- Carries one end of the shaft on which two lifting rams push, and passes the force into a scissor arm.
- Datum: the scissor's centre pin, on the arm's centre line.
- The shaft is 31.75 mm in diameter, 440 mm from the pin and 70 mm above the line.
- A 25.4 mm brace tube, which ties the two sides, ends against this part 332 mm from the pin and 39 mm below the line.
- The arm is a tube 44.45 mm deep; its flat inner side is free for joining.
- Load: 11.2 kN with the lift down, 14.5 kN at the relief valve. It acts away from the pin, 20 degrees upward off the arm.
- The arm's bending stress falls below 100 MPa by 190 mm from the pin.
- 600 a year, for humid greenhouses.

Shaft and brace lie on opposite sides of the arm, so I join them with one straight strut at 45 degrees, welded flat against the arm where it crosses. It is laser-cut from 9.53 mm S355 and 50 mm wide.

At the arm's upper edge, the load's crosswise part of 4.7 kN has a lever of 68 mm. That bends the strut by 4,700 × 68 / 3,971 = 80 MPa; the lengthwise pull adds 21 MPa. At relief pressure the sum is about 131 MPa.

The shaft's hole is 32 mm and leaves 9 mm of steel each side. It is drilled after welding, in line with the opposite one.

A weld that stopped at the strut would end on a highly stressed part of the arm. A tail therefore runs on toward the centre pin, tapering from 36 to 12 mm, and ends at 190 mm, where the arm's stress is low.

CAD program (OpenSCAD, mm):

```openscad
// Ram cheek. A strut across an inner arm, from the ram shaft at the origin to the brace, with a tail that tapers along the arm.

$fn = 96;

SLAB = 9.53;
BRACE_AT = [-332, -39];
RAM_TOP = [-440, 70];
CHEEK_W = 50;
CHEEK_HOLE = 32;
CHEEK_TAIL = -190;
eps = 0.01;

brace = BRACE_AT - RAM_TOP;
tip = [CHEEK_TAIL, 0] - RAM_TOP;
root = brace * tip.y / brace.y;

module strut() {
    rotate(atan2(brace.y, brace.x))
        hull() {
            circle(d = CHEEK_W);
            translate([norm(brace) - 8, 0]) circle(d = CHEEK_W);
        }
}

module tail() {
    polygon([
        root - [0, 18],
        tip - [0, 6],
        tip + [0, 6],
        root + [0, 18]
    ]);
}

module cheek() {
    difference() {
        linear_extrude(SLAB) {
            strut();
            tail();
        }
        translate([0, 0, -eps]) cylinder(d = CHEEK_HOLE, h = SLAB + 2 * eps);
    }
}

cheek();
```
